The underside of a drone's motor pod is a round opening of 65 mm that must admit cooling air and keep stones off the motor controller, a round board inside. Taking the pod's lower edge as zero, the board's underside is 6 mm up and the board is 1.6 mm thick; above it the pod has four M2 threads on a 28.5 mm radius, at 45 degrees to the arm, and the board has matching holes. The cover must also hold the board against the pod, come off with a hand key and end flush with the pod; it sees vibration and warm air, and 600 are needed a year.

Glass-filled nylon stands the warmth and keeps its grip under screws, and 600 a year repay a mould.

The disc is 64.6 mm across and 1.5 mm thick. Four posts rise 4.5 mm from it to the board, so the same four M2 screws clamp cover and board together. The posts are 7 mm wide at the foot and taper for release. Counterbores 4 mm deep sink the screw heads and leave 2 mm of plastic under them.

Air enters through 32 radial slots, each 1.6 mm wide, about 700 mm² in all. Every second slot starts further out, centred from 14.5 mm instead of 7 mm. If all started at 7 mm, their pitch there would be 1.4 mm and they would run into each other. As drawn, at least 1.1 mm of rib remains. Everything opens along one axis, so the mould needs no slides.

The model, in CadQuery:

```python
"""Vent cover. Height zero is the arm's axis, 12 mm above the pod's lower edge."""

import math
import cadquery as cq

CLEAR = {2: 2.4, 2.5: 2.9, 3: 3.4, 4: 4.5}
POD_D = 71
POD_WALL = 3
POD_BOTTOM = -12
ESC_Z = -6
ESC_SCREW_R = 28.5
ESC_SCREW_Z = -8
GRILLE_T, GRILLE_STARTS, GRILLE_END, GRILLE_SLOTS, GRILLE_SLOT = 1.5, (14.5, 7), 23.5, 16, 1.6  # short and long slots in turn


def polar(r, angle):
    return r * math.cos(math.radians(angle)), r * math.sin(math.radians(angle))


def cones(points, d, end_d, z, length):
    cone = cq.Solid.makeCone(d / 2, end_d / 2, length)
    return cq.Workplane("XY", origin=(0, 0, z)).pushPoints(points).eachpoint(cone)


ESC_SCREWS = [polar(ESC_SCREW_R, 45 + 90 * k) for k in range(4)]
POD_ROOM = POD_D - 2 * POD_WALL

part = cq.Workplane("XY", origin=(0, 0, POD_BOTTOM)).circle((POD_ROOM - 0.4) / 2).extrude(GRILLE_T)
for n, start in enumerate(GRILLE_STARTS):
    part = (
        part.polarArray((start + GRILLE_END) / 2, 180 * n / GRILLE_SLOTS, 360, GRILLE_SLOTS)
        .slot2D(GRILLE_END - start + GRILLE_SLOT, GRILLE_SLOT)
        .cutBlind(GRILLE_T)
    )

part = (
    part.union(cones(ESC_SCREWS, 7, 6.7, POD_BOTTOM + GRILLE_T, ESC_Z - POD_BOTTOM - GRILLE_T))
    .cut(cones(ESC_SCREWS, 4.3, 4.1, POD_BOTTOM, ESC_SCREW_Z - POD_BOTTOM))
    .pushPoints(ESC_SCREWS)
    .circle(CLEAR[2] / 2)
    .cutThruAll()
)

result = part
```
